The exhaust valve of an oil-free scroll pump needs its moving piece. Gas lifts it up to 29 times a second; when the pump stops, it must drop back and keep exhaust air out of the vacuum.

Measure from the valve seat, outward. The port is 8 mm across and 7 deep, and the chamber beyond it is 18.5 mm wide. A rubber sealing ring, 12 mm outside, 3 inside and 1.5 thick, lies on the seat and must be carried by this piece without glue. A spring, 9 mm outside and 7.8 inside, presses from 3.5 mm with about 0.7 N. A fixed guide of 7.4 mm diameter ends at 7.5 mm and stops the lift after 4. It has a 4 mm hole, 14 deep.

No grease is allowed. Expect moist gas near 90 °C, and up to 0.45 bar gauge behind the shut valve. We need 3,000 a year, one per pump.

With no grease, the stem must slide dry in its guide, about 100,000 times an hour, in warm wet gas. PTFE does that and is light: about 460 mm³ makes 1 g. It is turned from bar in one piece.

A 14 mm disc, 2 mm thick, backs the whole rubber ring and takes the spring. It leaves an annulus of 115 mm² in the chamber, over twice the port's 50 mm², so the gas gets past it easily.

Below the disc, a 3.2 mm neck ends in a 4.6 mm button. The ring's 3 mm hole is stretched over the button and grips the neck. The button hangs inside the 8 mm port and touches nothing.

The stem is 3.8 mm across, 0.2 less than its hole. It reaches 14 mm from the seat, so 6.5 mm stays in the guide when the valve is shut. Fully lifted, it still has 3.5 mm to the hole's bottom, and the disc stops on the guide's end.

The model, in build123d:

```python
"""Poppet."""

from build123d import *

PAD_BORE = 3
PAD_T = 1.5
POPPET_T = PAD_T + 2
STEM_D = 4


def outline(*points, mirrored=False):
    """A face through points; a pair of points is an arc through the first to the second. mirrored adds the half beyond x = 0."""
    with BuildSketch() as sketch:
        with BuildLine():
            here = points[0]
            for step in points[1:] if mirrored or points[-1][-1] == here else (*points[1:], here):
                here = (ThreePointArc(here, *step) if isinstance(step[0], tuple) else Line(here, step)) @ 1
            if mirrored:
                mirror(about=Plane.YZ)
        make_face()
    return sketch.face()


def turned(*points):
    """An outline of (radius, z), revolved."""
    with BuildPart() as body:
        with BuildSketch(Plane.XZ):
            add(outline(*points))
        revolve(axis=Axis.Z)
    return body.part


NECK_R, BUTTON_R, BUTTON_H = PAD_BORE / 2 + 0.1, 2.3, 1.5
POPPET = [(7, PAD_T), (7, POPPET_T), (STEM_D / 2 - 0.1, POPPET_T), (STEM_D / 2 - 0.1, 13.5), (STEM_D / 2 - 0.6, 14)]

result = turned((0, -BUTTON_H), (BUTTON_R, -BUTTON_H), (BUTTON_R, 0), (NECK_R, 0), (NECK_R, PAD_T), *POPPET, (0, POPPET[-1][1]))
```
